The foot end of a landing leg gets dragged through stubble and hit by stones. Your part is the shell round it, between the bare foot and a shell higher up.

Take the leg's tube axis as datum, z from the foot's tip, x to the front.

- Tube: 25 mm diameter, from z = 142 up. Below it is the foot's sleeve, 30 mm diameter up to z = 175. The sleeve has viewing slots up to z = 100 that must stay visible, and it is drawn off downwards for service with your part in place.
- The upper shell ends on a slanted plane from (-21, 239) to (35, 313), 52 wide at the rear. A lip on it reaches 6 mm further down, inside your skin, 1.85 mm in from the outer face.
- A flat cover closes the rear at x = -21 from z = 190 up. Its two 2.9 mm tapping screws sit at z = 215, y = ±19.5, and are driven forwards. It is 1.6 mm thick, is screwed to the upper shell as well, and has a saddle inside at z = 215, bored 25.1 mm for the tube.

No load from the foot passes through. 120 a year.

Knocks decide the material: PA12 gives and springs back where a layered print could split. Powder printing also makes the inner ribs without supports. The wall is 1.6 mm, which leaves 0.25 mm to the upper shell's lip.

The shell carries on the upper one's lines and narrows towards the ground. Its lower edge slopes from z = 123 at the front ridge to about 100 at the rear, so the sleeve's slots stay in view.

Two ribs, 2 mm thick, locate it. The one at z = 215 sits on the tube and has bosses for the cover's screws, which draw the cover onto the bosses with the tube between rib and saddle. They don't clamp the tube: 12.6 + 12.55 = 25.15 mm is left for its 25 mm, so 0.15 mm of play stays. The cover, which hangs on the upper shell, keeps this one from sliding down. The one at z = 146 sits on the sleeve with 0.1 mm of play, so the sleeve still slides out downwards. Both are open to the rear and widen that way, so the shell goes on from the front.

The lip above and the two screws are its only fixings.

The part in build123d (millimetres):

```python
"""Lower fairing."""

import math
from functools import cache
from build123d import *

def sin(degrees):
    return math.sin(math.radians(degrees))


def cos(degrees):
    return math.cos(math.radians(degrees))


def polar(radius, angle, centre=(0, 0)):
    return centre[0] + radius * cos(angle), centre[1] + radius * sin(angle)


TAPPING_PILOT = 2.3
WALL = 1.6
SHANK_LEAN, KNEE_UPPER = 41, (18, 572)
SPAR_D = 25
SLEEVE_D = 30
FAIRING_RIDGE, FAIRING_SIDE = ((26, 123), (57, 556)), ((21, 110), (38.5, 575))  # (x, z) and (half width, z)
FAIRING_BACK, FAIRING_ROOF, FAIRING_CAP, FAIRING_R = -21, 0.45, 15, 2.5
FAIRING_SEAM = ((FAIRING_BACK, 0, 239), (0.8, 0, -0.6))
SADDLES = (375, 215)
FOOT_RIB_Z = 146
X = Vector(1, 0, 0)
Z = Vector(0, 0, 1)
CUT, STANDING = Mode.SUBTRACT, (Align.CENTER, Align.CENTER, Align.MIN)


def belt(plane, *wheels):
    """The outline that runs anticlockwise round circles (u, v, radius); a negative radius is a hollow, 0 a corner."""
    runs = []
    for (u, v, r), (p, q, s) in zip(wheels, wheels[1:] + wheels[:1]):
        out = math.degrees(math.atan2(q - v, p - u) - math.acos((r - s) / math.hypot(p - u, q - v)))
        runs.append((polar(r, out, (u, v)), polar(s, out, (p, q)), polar(1, out + 90)))
    with BuildSketch(plane, mode=Mode.PRIVATE) as sketch:
        with BuildLine():
            for (start, end, heading), (following, _, _) in zip(runs, runs[1:] + runs[:1]):
                Line(start, end)
                if math.dist(end, following) > 1e-6:
                    TangentArc(end, following, tangent=heading)
        make_face()
    return sketch.sketch


def outline(plane, *corners):
    """A polygon through corners (u, v) or (u, v, radius)."""
    corners = [(*c, 0)[:3] for c in corners]
    if sum(a[0] * b[1] - a[1] * b[0] for a, b in zip(corners, corners[1:] + corners[:1])) < 0:
        corners.reverse()
    wheels = []
    for before, (u, v, r), after in zip(corners[-1:] + corners, corners, corners[1:] + corners[:1]):
        a, b = (Vector(c[0] - u, c[1] - v).normalized() for c in (before, after))
        centre = Vector(u, v) + (a + b) * (r / abs(a.cross(b).Z) if r else 0)
        wheels.append((centre.X, centre.Y, math.copysign(r, b.cross(a).Z)))
    return belt(plane, *wheels)


def oblong(plane, u0, u1, v0, v1, r=0):
    return outline(plane, (u0, v0, r), (u1, v0, r), (u1, v1, r), (u0, v1, r))


def level(z):
    return Plane.XY.offset(z)


def end(x):
    return Plane.YZ.offset(x)


def block(x0, x1, y0, y1, z0, z1, r=0, mode=Mode.ADD):
    extrude(oblong(level(z0), x0, x1, y0, y1, r), z1 - z0, dir=Z, mode=mode)


def across(sketch, width, mode=Mode.ADD):
    """Extrudes a sketch to both sides of its plane."""
    extrude(sketch, width / 2, both=True, mode=mode)


def rod(at, way, d, length, mode=Mode.ADD):
    with Locations(Plane(at, z_dir=way)):
        Cylinder(d / 2, length, align=STANDING, mode=mode)


def hole(at, way, d, depth):
    rod(at, way, d, depth, CUT)


def facets(faces, inset=0, rounded=0):
    """The body that lies behind all faces (point, outward direction), each moved in by inset."""
    with BuildPart(mode=Mode.PRIVATE) as body:
        Box(2000, 2000, 2000)
        for point, out in faces:
            split(bisect_by=Plane(point, z_dir=out).offset(-inset), keep=Keep.BOTTOM)
        if rounded:
            fillet(body.edges(), rounded)
    return body.part


def between(first, second, z):
    """The value at z on the line through two pairs (value, z)."""
    return first[0] + (second[0] - first[0]) * (z - first[1]) / (second[1] - first[1])


def fairing_half_width(z):
    return between(*FAIRING_SIDE, z)


@cache
def fairing_body(inset):
    """The whole fairing, run on past its open back and foot."""
    ridge = lambda z: between(*FAIRING_RIDGE, z)
    lean, taper, up = ridge(1) - ridge(0), fairing_half_width(1) - fairing_half_width(0), Vector(sin(SHANK_LEAN), 0, cos(SHANK_LEAN))
    faces = [(Vector(KNEE_UPPER[0], 0, KNEE_UPPER[1]) + up * FAIRING_CAP, up), ((FAIRING_BACK - 15, 0, 0), -X), ((0, 0, 70), -Z)]
    for way in (-1, 1):
        faces += [((0, way * fairing_half_width(0), 0), (0, way, -taper)), ((ridge(0), 0, 0), (1, way * FAIRING_ROOF, -lean)), ((0, 0, 610), (0, way * 0.3, 1))]
    with BuildPart(mode=Mode.PRIVATE) as body:
        add(facets(faces, inset, max(FAIRING_R - inset, 0)))
        across(outline(Plane.XZ, (ridge(212) + 3, 212 - 1.4 * inset), (ridge(222) - 4.5 - inset, 222 - 0.5 * inset), (ridge(464) - 5.5 - inset, 464 + 0.5 * inset),
                       (ridge(477) + 3, 477 + 1.4 * inset)), 60, CUT)  # the flat along the ridge
    return body.part


def fairing_screws():
    return [(way * (fairing_half_width(z) - 5.4), z) for z in SADDLES for way in (-1, 1)]


def fairing_rib(z, d=SPAR_D):
    """A rib that sits on the spar or the sleeve; those on the spar have bosses for the back cover"""
    back = FAIRING_BACK + WALL
    screws = [y for y, at in fairing_screws() if at == z]
    with BuildPart(mode=Mode.PRIVATE) as rib:
        block(back, 60, -45, 45, z - 1, z + 1)
        for y in screws:
            block(back, back + 11, *sorted((y - math.copysign(3.6, y), math.copysign(45, y))), z - 3.6, z + 3.6)
        add(fairing_body(WALL / 2), mode=Mode.INTERSECT)
        extrude(belt(level(z - 5), (0, 0, d / 2 + 0.1), (-40, 0, d / 2 + 1)), 10, dir=Z, mode=CUT)
        for y in screws:
            hole((back, y, z), X, TAPPING_PILOT, 9.5)
    return rib.part


with BuildPart() as part:
    add(fairing_body(0))
    add(fairing_body(WALL), mode=CUT)
    split(bisect_by=Plane(FAIRING_SEAM[0], z_dir=FAIRING_SEAM[1]).offset(0.1), keep=Keep.TOP)
    split(bisect_by=Plane((FAIRING_RIDGE[0][0], 0, FAIRING_RIDGE[0][1]), z_dir=(-1, 0, 2)), keep=Keep.TOP)
    split(bisect_by=end(FAIRING_BACK), keep=Keep.TOP)
    add([fairing_rib(SADDLES[1]), fairing_rib(FOOT_RIB_Z, SLEEVE_D)])

result = part.part
```
